400 a year: the fingers of a table-top robot's gripper, two per robot, on pivots 35 mm apart. They hold objects of 15 to 50 mm and slide them along.

Datum for the right finger: its pivot, x outward, y negative to the front, mm. It turns on a 4.95 brass journal with 3.4 between shoulders. A link drives it at (4.77, −9.36) through a bush whose 4.95 spigot enters 1.4 deep; the bush's 7.5 collar and an M3 flange nut or screw head, up to 8 across, clamp the finger there. From the position drawn it swings 12° out and 33.7° in. The ends of the pads should then be at least 50 apart and within 1 of touching.

Each finger carries a stick-on rubber pad, 20 x 3 x 1, on its gripping edge. Allow for a knock of 20 N sideways at the tip, 34 ahead of the pivot. The customer likes to see the works.

Both fingers lie flat, so one outline can serve left and right if it is turned over. I cut it by laser from 3 mm clear acrylic and ream both holes to 5.00. The sheet runs in the 3.4 space even when 0.3 over thickness.

The gripping edge is straight for the pad and slants 18.4° outward toward the tip. With the given swing, the pads' ends open to 55 and close to under 0.5. The tip lies 36 ahead of the pivot.

The knock bends the finger most at the link's hole: 20 N × 24.6 mm = 493 N mm. The finger is 15 wide there, which gives about 5 MPa beside the 5 mm hole, a small part of acrylic's strength. It also leaves full support under the collar and nut. From there it tapers to under 5 at the tip, as the bending falls away.

Corners are rounded: 5 at the root, 10 at the elbows, 1 at the tip.

The part in OpenSCAD (millimetres):

```openscad
// Jaw. The right jaw about its pivot; the left one is the same piece turned over.

$fn = 96;

ACRYLIC = 3; // extruded sheet, ISO 7823-2, which strays by 0.3 at most; annealed after cutting
JAW_ARM = 10.5;
JAW_ARM_ANGLE = 27;
JAW_OUTLINE = [[-5.5, 6], [6.5, 6], [11, -5.5], [8.5, -34.5], [4, -36], [-3, -15], [-5.5, -5]];
JAW_TIP_R = 1;
JAW_PIN = [JAW_ARM * sin(JAW_ARM_ANGLE), -JAW_ARM * cos(JAW_ARM_ANGLE)];
BORE = 5;

// The two corners at the tip are round, the other five sharp.
module plan() {
    hull() {
        offset(r = JAW_TIP_R) offset(delta = -JAW_TIP_R) polygon(JAW_OUTLINE);
        polygon(JAW_OUTLINE, [[0, 1, 2, 5, 6]]);
    }
}

module jaw() {
    linear_extrude(ACRYLIC)
        difference() {
            plan();
            for (p = [[0, 0], JAW_PIN])
                translate(p) circle(d = BORE);
        }
}

jaw();
```
